Three of these go into each servo, 30,000 a year, to support 2 mm gear shafts in softer housings. One seat is anodised aluminium, 3.57 mm across; two are glass-filled nylon, 3.56 mm; all are 1.35 mm deep and end on a shoulder. Two bushes guide 1.98 mm hardened journals at up to 1,360 rpm with about 70 N at stall, and one holds the end of a fixed 2.0 mm pin with about 160 N. Gears run against the exposed end, which must stand clear of the seat's rim.

One bush serves all three places, so its bore must take both shafts: 2.01 mm gives the journals 0.03 mm of play and the fixed pin 0.01 mm. Brass runs well against hardened steel in grease, and C360 turns and reams quickly from bar.

The outside is 3.6 mm and knurled, which makes it 0.03 mm tight in the aluminium (3.58 mm before anodising), where a ball then sizes the bore again, and 0.04 mm in the nylon, where more is needed because nylon gives. It spreads the pin's load over 3.56 × 0.95 mm of nylon, as the outer chamfers take 0.4 mm of the seat's depth: 160 / 3.4 = 47 MPa, less than half of the 100 MPa or so that moist glass-filled nylon bears.

A length of 1.45 mm in a 1.35 mm seat leaves 0.1 mm standing out as a thrust face for the gears. Both ends are chamfered inside and out, so the bush goes in either way round.

The part in build123d (millimetres):

```python
"""Pin bush. Its outside is knurled to hold in its seat."""

from build123d import *

BORE_LEAD = 0.1
BUSH_D = 3.6
BUSH_L = 1.45
BUSH_BORE = 2.01
BUSH_LEAD = 0.25


def turned(profile):
    """A solid turned about Z from points (diameter, z)."""
    with BuildPart(mode=Mode.PRIVATE) as blank:
        with BuildSketch(Plane.XZ):
            with BuildLine():
                Polyline([(d / 2, z) for d, z in profile], close=True)
            make_face()
        revolve(axis=Axis.Z)
    return blank.part


def bore_profile(d, length, lead=BORE_LEAD):
    """A through bore with both mouths chamfered, from the top down."""
    return [(d + 2 * lead, length), (d, length - lead), (d, lead), (d + 2 * lead, 0)]


with BuildPart() as bush:
    add(turned([(BUSH_D - BUSH_LEAD, 0), (BUSH_D, BUSH_LEAD), (BUSH_D, BUSH_L - BUSH_LEAD), (BUSH_D - BUSH_LEAD, BUSH_L),
                *bore_profile(BUSH_BORE, BUSH_L, 2 * BORE_LEAD)]))

result = bush.part
```
